- Side support of a tilting welding table, carrying one tilt bearing and the tilt pinion; 300 a year.
- Datum: y backwards from the table's axis, z up from the floor.
- It stands on a floor member at z 46. Cross members meet its inner face at y −16, z 178–218, and y 195, z 155–195.
- Tilt axis (16, 464): a 44 × 12 mm bush; outside, a flange bearing with M12 screws on a 102 mm square. Load 4.5 kN, 21 mm outside the outer face.
- Pinion (67.9, 222): a 42 × 16 mm needle bearing, 5 kN. Gear centres are 247.5 mm.
- Outside: M8 screws at (42.9, 122), (67.9, 102), (92.9, 122); M5 at (200, 351), (200, 419). Behind: an M5 cable clip at z 297.
- A gear sector swings 2 mm from the inner face.
- The table's rim passes 159 mm from the tilt axis, from 45 degrees back to 90 forward.

A flat S235 plate, laser cut, does the whole job. It is 12 mm thick, so the bush sits flush; the needle bearing's extra 4 mm stands outside.

Only 2 mm is free behind the tilt bearing, too little for nuts, so its screws go into threads in the plate. The other screws do too. The two bearing seats are bored in one setting after welding, because together they fix the gear centres.

The rear top corner is cut at 45 degrees, parallel to the table when it leans back. A square corner would reach 213 mm towards the table, into the rim's path at 159. The cut edge reaches 119.

The load acts 27 mm from the plate's middle: 4,500 × 27 = 121,500 N mm. Below the bearing, the narrowest section, at the notch in the front edge, is 276 mm wide and has a modulus of 276 × 12² / 6 = 6,624 mm³. The stress is 18 MPa.

The part in FreeCAD (millimetres):

```python
"""Right upright."""

import math

import FreeCAD as App
import Part
from FreeCAD import Vector

PX = Vector(1, 0, 0)
NY = Vector(0, -1, 0)
SIDES = (-1, 1)  # the two signs of an offset in y or z
PLATE = 12
EDGE_THREAD = 14  # M5 in a plate's edge
FOOT_T = 6
CHANNEL_H = 40
BASE_TOP = FOOT_T + CHANNEL_H
UPRIGHT_FRONT, UPRIGHT_REAR, UPRIGHT_TOP = -107, 228, 553
UPRIGHT_OUTLINE = [(-152, BASE_TOP), (UPRIGHT_REAR, BASE_TOP), (UPRIGHT_REAR, 420), (95, UPRIGHT_TOP), (-65, UPRIGHT_TOP),
                   (UPRIGHT_FRONT, 511), (UPRIGHT_FRONT, 209), (-48, 150)]
TILT_Y, TILT_Z = 16, 464
UCF_PITCH = 102
UCF_HOLES = [(TILT_Y + a * UCF_PITCH / 2, TILT_Z + b * UCF_PITCH / 2) for a in SIDES for b in SIDES]
BUSH_D = 44  # ISO 3547 wrapped bushes in the uprights centre the trunnions, and so fix the gears' centres
BUSH_SEAT = BUSH_D + 0.01
MODULE = 3
SECTOR_TEETH = 154
TILT_PINION_TEETH = 10
PINION_SHIFT = 0.5
TILT_PINION_Z = 222
TILT_PINION_Y = TILT_Y + math.sqrt((MODULE * ((SECTOR_TEETH + TILT_PINION_TEETH) / 2 + PINION_SHIFT)) ** 2 - (TILT_Z - TILT_PINION_Z) ** 2)
NEEDLE_D = 42
NEEDLE_SEAT = NEEDLE_D - 0.02
WORM_BASE = 60
BRACKET_TOP = TILT_PINION_Z - WORM_BASE
BRACKET_HOLES = [(-25, -40), (0, -60), (25, -40)]
PAD_Y = 200
PAD_Z = 385
PAD_PITCH = 68
CLIP_Z = 312
CLIP_REACH = 15


def holes(shape, places, way, d, depth):
    return shape.cut([Part.makeCylinder(d / 2, depth, at, way) for at in places])


def upright(patterns):
    points = [Vector(0, y, z) for y, z in UPRIGHT_OUTLINE]
    plate = Part.Face(Part.makePolygon(points + points[:1])).extrude(PX * PLATE)
    for d, places in [(BUSH_SEAT, [(TILT_Y, TILT_Z)]), (12, UCF_HOLES), *patterns]:
        plate = holes(plate, [Vector(0, y, z) for y, z in places], PX, d, PLATE)
    return plate


p = upright([(NEEDLE_SEAT, [(TILT_PINION_Y, TILT_PINION_Z)]),
             (8, [(TILT_PINION_Y + y, BRACKET_TOP + z) for y, z in BRACKET_HOLES]),
             (5, [(PAD_Y, PAD_Z + s * PAD_PITCH / 2) for s in SIDES])])
p = holes(p, [Vector(PLATE / 2, UPRIGHT_REAR, CLIP_Z - CLIP_REACH)], NY, 5, EDGE_THREAD)

result = p
Part.show(result)
```
